This piece carries a 75 g webcam on the neck motor of a small humanoid robot and turns with it, 80° each way. Take the middle of the motor horn's upper face as datum.

The horn is a 25 mm disc, 3 mm thick, with four M2.5 threads on a 14 mm circle and a centre screw whose head is 5.7 mm across. The motor's case lies 6 mm below the datum and the shoulder plate 9 mm below. A notch in the plate, 14 mm wide and open at the back, starts 22.5 mm behind the datum and lets a screw and its key through from below. The webcam stands on its folded clip: a flat underside 60 mm wide and 47 mm long, with a front edge that is upright for its lowest 3.6 mm. Its 1/4-20 tripod thread is 39 mm behind that edge, and takes 4.5 mm of screw. The lens must look straight ahead.

If someone holds the head, the motor stalls at 1.9 N m. Fifty a year, for dry rooms.

A held head is the only real load: 1.9 N m over four screws at 7 mm radius is 68 N each. On a 2.6 mm floor that presses 68 / (2.5 x 2.6) = 10 MPa into the ABS, which it stands.

I print the mount on its disc, with the tail and the roof of the horn's recess supported. The disc is 42 mm across and has a 25.4 mm recess, 4 mm deep, that centres it on the horn; it still clears the motor by 2 mm. Above it a body 30 mm wide runs back to the tripod screw, 29 mm behind the axis, so the webcam sits over the neck. The screw comes from below through 5 mm of plastic.

One screw alone would let the webcam swivel, so a lip 3.6 mm high stands against the clip's front edge. The body is hollow and open on top, which saves weight and lets a key reach the horn screws before the webcam goes on. Beside the tripod screw it narrows to 16.8 mm.

The model, in CadQuery:

```python
"""Head mount. Origin on the floor under the neck's axis, Z up, front toward -Y; the horn's upper face, the brief's datum, is at z = NECK_SEAT (701.65)."""

import cadquery as cq

NECK_Z = 695.6  # top of the neck servo
FIT = 0.2
LEAD_IN = 0.5
M2_5 = (2.7, 5.2)
WALL = 2.4
WINDOW_R = 3  # the corners of a plain window
CASE_FACE = 17.2
HORN_D = 25
HORN_PCD = 14
HORN_GRIP = 2.6
HORN_EYE = 7.4
FORK_IN = 45.5
HORN_SEAT = 0.5  # serves here only to work out the horn's height
HORN_FACE = FORK_IN / 2 + HORN_SEAT
HORN_STAND = HORN_FACE - CASE_FACE  # from the servo's face to the horn's
NECK_SEAT = NECK_Z + HORN_STAND  # the neck horn's face
DISC_D, DISC_Z = 42, (NECK_SEAT - 4, NECK_SEAT + 0.8)
MOUNT_W, MOUNT_Y, MOUNT_TOP = 30, (-14, 37), NECK_SEAT + 11.2
MOUNT_LIP = (4, MOUNT_TOP + 3.6)
TRIPOD_Y = 29
TRIPOD_L = 9.5
TRIPOD_HOLE = (6.8, 12)
TRIPOD_GRIP = TRIPOD_L - 4.5


def block(width, ys, zs):
    """A cuboid centred on X, between two values on Y and Z."""
    return cq.Workplane("XY", origin=(0, ys[0], zs[0])).box(
        width, ys[1] - ys[0], zs[1] - zs[0], centered=(True, False, False)
    )


mount = (
    cq.Workplane("XY", origin=(0, 0, DISC_Z[0]))
    .circle(DISC_D / 2)
    .extrude(DISC_Z[1] - DISC_Z[0])
    .union(block(MOUNT_W, MOUNT_Y, (DISC_Z[1], MOUNT_TOP)))
    .union(block(MOUNT_W, (MOUNT_Y[0], MOUNT_Y[0] + MOUNT_LIP[0]), (MOUNT_TOP, MOUNT_LIP[1])))  # keeps the webcam square
)

heel = TRIPOD_Y - TRIPOD_HOLE[1] / 2  # it is hollow in front of the tripod screw, and narrow beside it
hollow = (
    block(MOUNT_W - 2 * WALL, (MOUNT_Y[0] + MOUNT_LIP[0], heel - WALL), (NECK_SEAT + HORN_GRIP, MOUNT_TOP))
    .edges("|Z")
    .fillet(WINDOW_R)
)
side_x = TRIPOD_HOLE[1] / 2 + WALL + MOUNT_W / 2
sides = (
    cq.Workplane("XY", origin=(0, heel + WALL + MOUNT_W / 2, DISC_Z[1]))
    .pushPoints([(-side_x, 0), (side_x, 0)])
    .rect(MOUNT_W, MOUNT_W)
    .extrude(MOUNT_TOP - DISC_Z[1])
    .edges("|Z")
    .fillet(WINDOW_R)
)
mount = mount.cut(hollow).cut(sides)

# the horn's recess, with a lead-in at its mouth
recess = cq.Workplane("XY", origin=(0, 0, DISC_Z[0])).circle(HORN_D / 2 + FIT).extrude(NECK_SEAT - DISC_Z[0])
mount = mount.cut(recess).faces("<Z").edges(cq.selectors.RadiusNthSelector(0)).chamfer(LEAD_IN)

# the horn's eye and its four screws
horn = cq.Workplane("XY", origin=(0, 0, NECK_SEAT))
mount = mount.cut(horn.circle(HORN_EYE / 2).extrude(MOUNT_TOP - NECK_SEAT))
mount = mount.cut(
    cq.Workplane("XY", origin=(0, 0, NECK_SEAT))
    .polarArray(HORN_PCD / 2, 45, 360, 4)
    .circle(M2_5[0] / 2)
    .extrude(HORN_GRIP)
)

# the tripod screw, its head let in from below
tripod_seat = (0, TRIPOD_Y, MOUNT_TOP - TRIPOD_GRIP)
mount = mount.cut(cq.Workplane("XY", origin=tripod_seat).circle(TRIPOD_HOLE[0] / 2).extrude(TRIPOD_GRIP))
mount = mount.cut(cq.Workplane("XY", origin=tripod_seat).circle(TRIPOD_HOLE[1] / 2).extrude(DISC_Z[1] - MOUNT_TOP))

result = mount
```
